- This beam joins two castors to the tray on which 154 kg of batteries and inverter rest.
- Datum: middle of the beam's underside, x along it, y to the rear, z up.
- Castors: flat plates, 55 mm square, bear on the underside at x = ±209, y = 0. Each is held by four M6 press-in studs on a 42 mm square, in 6 mm holes.
- Tray: its flat underside lies at z = 16.8 and stays joined to the beam. Its skirt's inner faces lie at x = ±278.8 and y = 54.3, and its inside corners are R24.8.
- Two tapped posts, 18 mm across with a 14.9 mm spigot below, stand at (264, 13) and (-264, -2) and reach the tray. A jig places them, with 0.3 mm of play all round.
- Load: up to 780 N at one castor, arriving as far out as x = ±277.
- Installers reach underneath. 1,500 a year.

The beam must give the castors a flat seat below and the tray a weldable face 16.8 mm higher. A hat section with its crown down does both. It is laser-cut and bent from 2 mm DC01, which needs no die of its own at this volume, then welded and powder coated.

The crown is 70 mm wide outside, with 62 mm flat between the bends, so the 55 mm castor plates sit flat. Two 12 mm flanges meet the tray.

If all 780 N came in at x = 277, the bending stress over the castor would be 780 × 68 / 835 mm³ = 64 MPa, which is low for this steel.

The length of 548 mm brings the ends close under the load. At that length, square flange corners would hit the tray's rounded ones, so they are cut off by 7 mm. The post holes are 15.5 mm, for the jig's play. Exposed lower edges are broken by 0.2 mm.

CAD program (build123d, mm):

```python
"""Rear base channel."""

from build123d import *

BASE_TOP = 90
SKIN = 1.2
HEAVY = 2
EDGE_BREAK = 0.2  # brushed onto the lower cut edges, where a hand meets them
BOSS_X = 264
BOSSES = [(-BOSS_X, -125), (BOSS_X, 140), (-BOSS_X, 125), (BOSS_X, -140)]
BOSS_D = 14
BOSS_PLAY = 1
SEAT_PLAY = 0.6  # of the posts' spigots in their holes, on the diameter: a jig places the posts
SEAT_SPIGOT = BOSS_D + BOSS_PLAY - 0.1
CASTOR_X, CASTOR_Y, CASTOR_H = 209, 127, 72
CASTOR_HOLES = 42
CHANNEL_L, CHANNEL_CROWN, CHANNEL_W, CHANNEL_CORNER = 548, 68, 94, 7


def bent(t, *line):
    """The section of a sheet folded along this middle line, with an inside radius of one thickness."""
    points = [Vector(p) for p in line]
    ways = [(b - a).normalized() for a, b in zip(points, points[1:])]
    turns = list(zip(points, [ways[0], *ways], [*ways, ways[-1]]))
    sides = {s: [p + Vector(0, 0, s).cross(a + b) * (t / 2 / (1 + a.dot(b))) for p, a, b in turns] for s in (1, -1)}
    with BuildSketch() as section:
        Polygon(*sides[-1], *reversed(sides[1]), align=None)
        for s, corners in sides.items():
            for corner, (_, a, b) in list(zip(corners, turns))[1:-1]:
                fillet(section.vertices().sort_by_distance(corner)[0], t if a.cross(b).Z * s > 0 else 2 * t)
    return section.sketch


def rounds(d, places):
    with BuildSketch() as sketch:
        with Locations(*places):
            Circle(d / 2)
    return sketch.sketch


def pierce(plane, *sketches, depth=3):
    """Cuts the sketches through the sheet that lies at this plane."""
    for sketch in sketches:
        extrude(plane * sketch, amount=depth, both=True, mode=Mode.SUBTRACT)


def pair(span, x=0, y=0):
    return [(x - span / 2, y), (x + span / 2, y)]


def square(span, x=0, y=0):
    return pair(span, x, y - span / 2) + pair(span, x, y + span / 2)


def channel_seats(side):
    return [(x, y - side * CASTOR_Y) for x, y in BOSSES if y * side > 0]


side = 1

low, high, crown = HEAVY / 2, BASE_TOP - SKIN - CASTOR_H - HEAVY / 2, CHANNEL_CROWN / 2
with BuildPart() as channel:
    hat = bent(HEAVY, (-CHANNEL_W / 2, high), (-crown, high), (-crown, low), (crown, low), (crown, high), (CHANNEL_W / 2, high))
    extrude(Plane.YZ * hat, amount=CHANNEL_L / 2, both=True)
    pierce(Plane.XY, rounds(6, square(CASTOR_HOLES, -CASTOR_X) + square(CASTOR_HOLES, CASTOR_X)))  # for the castors' studs
    pierce(Plane.XY, rounds(SEAT_SPIGOT + SEAT_PLAY, channel_seats(side)))
    chamfer([edge for edge in channel.edges().filter_by(Axis.Z) if abs(edge.center().Y) > CHANNEL_W / 2 - 1], CHANNEL_CORNER)
    underside = channel.faces().filter_by(lambda face: face.normal_at().Z < -0.5 or abs(abs(face.center().Y) - crown - low) < 0.01).edges()
    rim = [edge for edge in underside if abs(edge.center().X) > CHANNEL_L / 2 - CHANNEL_CORNER or abs(edge.center().Y) > CHANNEL_W / 2 - 1]
    chamfer([edge for edge in rim if not edge.is_closed], EDGE_BREAK)

result = channel.part
```
